A round vacuum chamber has to be closed at one end by a part that also holds the neck of a sample transfer rod on the chamber's axis. The chamber's end is bored to 155 mm, down to a shoulder 10 mm in, where the bore drops to 153 mm, and nothing may stand out beyond the end; the neck is a tube of 38.1 mm outside and 34.9 mm inside, which reaches 8 mm in from the end. Air presses on the outside with 1 bar, the rod puts up to 150 Nm of bending into the neck, samples 30 mm across pass through, and the whole is baked at 150 °C.

Air alone hardly loads a flat disc: at 10 mm thick and simply supported, the stress is 1.24 x 0.1 x 77.4²/10² = 7.4 MPa without a hole, and the hole for the neck about doubles it at its edge, to 15 MPa, still little for 304L. The thickness goes to the rod. It gives room for a socket 8 mm deep that holds the neck square, with 2 mm left beneath as a floor.

The disc is 304L, laser-cut and turned all over to 154.8 mm. With 0.2 mm of play it drops onto the chamber's shoulder and ends flush, so it needs no jig for welding. At the rim the 150 Nm spreads to 150,000/(π x 77.4²) = 8 N per mm, little for a seam 2 mm deep.

The socket is 38.5 mm, for tube as drawn. The hole through its floor is 34.9 mm, so the neck lands on its whole wall, the weld can take all of it, and samples meet no ledge.

The model, in build123d:

```python
"""End plate."""

from collections import namedtuple
from build123d import *

STOCK_PLAY = 0.4  # round a tube as drawn
TURNED_PLAY = 0.2  # round a turned piece
Tube = namedtuple("Tube", "d wall play", defaults=[STOCK_PLAY])
END = Tube(38.1, 1.6)  # 1 1/2 inch tube, flush with the bores at both its ends
PLATE_THICK = 10  # bears a hand on the far end of the transfer rod
PLATE_SEAT = 155
PLATE_SOCKET = 8  # depth for the end neck
PLATE_D = PLATE_SEAT - TURNED_PLAY
DOWN = (Align.CENTER, Align.CENTER, Align.MAX)


def bore_d(tube):
    return tube.d - 2 * tube.wall


def socket_d(tube):
    return tube.d + tube.play


with BuildPart() as plate:
    Cylinder(PLATE_D / 2, PLATE_THICK, align=DOWN)
    CounterBoreHole(bore_d(END) / 2, socket_d(END) / 2, PLATE_SOCKET)

result = plate.part
```
